Each end of a gantry rail must stand on a welded frame member. Measure up from the member's top and outward from the rail's end face. The rail is 20 mm wide and 40 high, its centre at 55 mm, with M5 threads in its end at 45 and 65 mm. The member's top reaches from 5 mm behind the end face to 35 mm in front of it, and has two M5 threads 21 mm out, 18 mm apart. At one end of each rail an M4 rod at 83 mm draws a drive belt tight, and its nut presses on this part with up to 200 N toward the rail.

Welding leaves the members slightly out of true, yet both rails must be set parallel. The rail end weighs down with up to 150 N. The yearly need is 40.

An angle bent from one strip answers this: a leg screwed to the rail's end and a foot on the member. The leg stands over the member, so the rail's weight goes almost straight down: the bend's outside radius lets the foot bear only from 6 mm out, and 150 N at that distance bend the strip with 0.9 N m, or 17 MPa.

The belt bends the leg most. The rail's end backs the leg up to 75 mm and the nut sits 8 mm higher, so 200 N give 1.6 N m. A strip 36 wide and 3 thick has 54 mm³ there: 30 MPa, far under the yield of 5052-H32. That alloy also takes the 3 mm inside bend without cracking.

The foot is 33 mm long, within the member's width. Its two holes are 7 mm for M5 screws under washers, so each rail end can shift 1 mm any way before it is tightened. The leg is 91 mm high, with about 6 mm of metal above the rod's hole, and its top corners are cut off. Laser and press brake need no tooling for 40 pieces.

CAD program (CadQuery, mm):

```python
"""Rail bracket."""

import cadquery as cq

SIDES = (-1, 1)
CLEAR = {2: 2.4, 2.5: 2.8, 3: 3.4, 4: 4.5, 5: 5.5, 6: 6.6, 8: 9, 10: 11}  # clearance holes
TUBE = 40
UNDER = 530  # underside of the lower frames
DECK = UNDER + 2 * TUBE  # top of the upper frame
TENSION_V = 28
RAIL_Z = 665
SLOT_PITCH = 20
BRACKET_T, RAIL_BRACKET_W, RAIL_FOOT, RAIL_FOOT_HOLE, RAIL_CORNER = 3, 36, 33, (9, 21), (6, 12)


def make_angle_bracket(width, foot, leg, foot_holes, leg_holes, corner=None):
    """Bent strip: the foot lies on z = 0 along +x, the leg stands on x = 0. Holes are (diameter, along, across)."""
    t = BRACKET_T
    p = (
        cq.Workplane("XZ")
        .polyline([(0, 0), (foot, 0), (foot, t), (t, t), (t, leg), (0, leg)])
        .close()
        .extrude(width / 2, both=True)
    )
    p = p.edges(cq.selectors.NearestToPointSelector((t, 0, t))).fillet(t)
    p = p.edges(cq.selectors.NearestToPointSelector((0, 0, 0))).fillet(2 * t)
    for d, along, across in foot_holes:
        p = p.cut(cq.Workplane("XY").center(along, across).circle(d / 2).extrude(t))
    for d, along, across in leg_holes:
        p = p.cut(cq.Workplane("YZ").center(across, along).circle(d / 2).extrude(t))
    for s in SIDES if corner else ():
        p = p.cut(
            cq.Workplane("YZ")
            .polyline([(s * width / 2, leg), (s * (width / 2 - corner[0]), leg), (s * width / 2, leg - corner[1])])
            .close()
            .extrude(t)
        )
    return p


RAIL_SET = 7  # wide holes under washers let the rails be set parallel on the welded frame
RAIL_BRACKET = (RAIL_BRACKET_W, RAIL_FOOT, RAIL_Z - DECK + TENSION_V + 8, [(RAIL_SET, RAIL_FOOT_HOLE[1], s * RAIL_FOOT_HOLE[0]) for s in SIDES],
                [(CLEAR[5], RAIL_Z - DECK + s * SLOT_PITCH / 2, 0) for s in SIDES] + [(CLEAR[4], RAIL_Z - DECK + TENSION_V, 0)], RAIL_CORNER)

result = make_angle_bracket(*RAIL_BRACKET)
```
